- Job: the one-way stop of a folding finger. The finger's heel swings against it and has to be held there.
- Datum: the inner face of the 15 mm plate that carries the stop.
- The heel is 20 mm thick and lies from 4.5 to 24.5 mm off that face. It meets the stop with a flat side.
- The plate has a 28.4 mm hole for the stop. Its outer face should stay flush.
- Worst load: 35 kN sideways, in a knock that falls on one finger.
- Bark, grit and rain.
- 240 a year.

A round stop needs no setting: the heel's flat side meets it the same way however it is turned in its hole. I turn it from 28 mm bright S355 bar, 37 mm long: 15 mm in the plate and 22 mm proud. It is welded in.

Less its chamfer, it covers about 16 mm of the heel's 20 mm. The load then acts about 13 mm off the plate, and the bending stress is 35,000 × 13 / (π × 28³ / 32) = 211 MPa, below yield even in the knock.

Both ends have a 1 mm chamfer. One helps the stud into its hole, the other keeps a sharp rim off the finger, and the stud can go in either way round.

CAD program (OpenSCAD, mm):

```openscad
// Stop stud. z = 0 is the end flush with the plate's outer face; the plate's inner face is at z = 15.

$fn = 96;

LEAD = 1;  // chamfer at both ends
STOUT = 15;
STUD_D = 28;
STUD_H = 22;

module stud() {
    r = STUD_D / 2;
    length = STOUT + STUD_H;
    rotate_extrude()
        polygon([
            [0, 0], [r - LEAD, 0], [r, LEAD],
            [r, length - LEAD], [r - LEAD, length], [0, length]
        ]);
}

stud();
```
